Your part closes a stator slot on the rotor's side and keeps the wires in. It goes in lengthwise, in the same stroke as the coil.

All radii are from the motor's axis. The slot's opening is 1.6 mm wide, from the bore at 13.5 mm to a shelf at 14.4 mm. Beyond the shelf the slot widens outward between parallel-sided teeth 2.3 mm thick, one every 20°. A liner 0.2 mm thick covers both sides from 14.4 mm outward, and stands 3 mm out of the 60 mm stack at each end. The rotor turns at radius 13.05 mm and must never be touched.

The copper runs on a 230 V drive. Any path from it past the liner's edge to steel must be at least 2.5 mm long. Expect up to 130 °C, and 54,000 pieces a year.

A flat strip across the opening would leave a straight leak at each edge of the liner. I fold the strip into a U instead, with its legs inside the liner's legs. They reach radius 17.9 mm, so current must creep 3.5 mm back along the lap before it meets steel.

The material is polyester film faced with aramid paper, cut and folded hot. At 0.25 mm it is stiff enough to be pushed in from the end.

The nose is round. It dips into the 1.6 mm opening as far as radius 14.15 mm and rests on the opening's edges, which centre it. The U widens to about 2.6 mm behind its nose, so it cannot fall through, and it stays 1.1 mm from the rotor. Its 66 mm length matches the liner's, so the lap continues over both cuffs.

The model, in CadQuery:

```python
"""Slot wedge."""

import math
import cadquery as cq

SHEETS = 120
SHEET_T = 0.5
STACK_L = SHEETS * SHEET_T
SLOTS = 18
TOOTH_W = 2.3
SLOT_TOP = 14.4
SLOT_PITCH = 360 / SLOTS
LINER_T, CUFF = 0.2, 3
WEDGE_T, WEDGE_NOSE, WEDGE_LAP = 0.25, 14.15, 3.5  # a U whose nose rests in the slot's mouth and whose legs lie inside the liner's


def lean(height, draft):
    return height * math.tan(math.radians(draft))


def slot_side(x, inset=0):
    """Half the width of a slot between parallel teeth."""
    return lean(x, SLOT_PITCH / 2) - (TOOTH_W / 2 + inset) / math.cos(math.radians(SLOT_PITCH / 2))


def wedge_side(inset):
    """Half of a wedge's outside or inside: the leg's tip, the leg's root and the middle of the round nose."""
    tip, nose = SLOT_TOP + WEDGE_LAP, WEDGE_NOSE + inset
    half = slot_side(nose, LINER_T + inset)
    angle = math.radians(SLOT_PITCH / 2)
    root = (nose + half * math.cos(angle), half + half * math.sin(angle))
    return (tip, slot_side(tip, LINER_T + inset)), root, (nose, 0)


def mirrored(point):
    return point[0], -point[1]


outer_tip, outer_root, outer_nose = wedge_side(0)
inner_tip, inner_root, inner_nose = wedge_side(WEDGE_T)

wedge = (
    cq.Workplane("XY")
    .moveTo(*mirrored(outer_tip))
    .lineTo(*mirrored(outer_root))
    .threePointArc(outer_nose, outer_root)
    .lineTo(*outer_tip)
    .lineTo(*inner_tip)
    .lineTo(*inner_root)
    .threePointArc(inner_nose, mirrored(inner_root))
    .lineTo(*mirrored(inner_tip))
    .close()
    .extrude(STACK_L + 2 * CUFF)
)

result = wedge
```
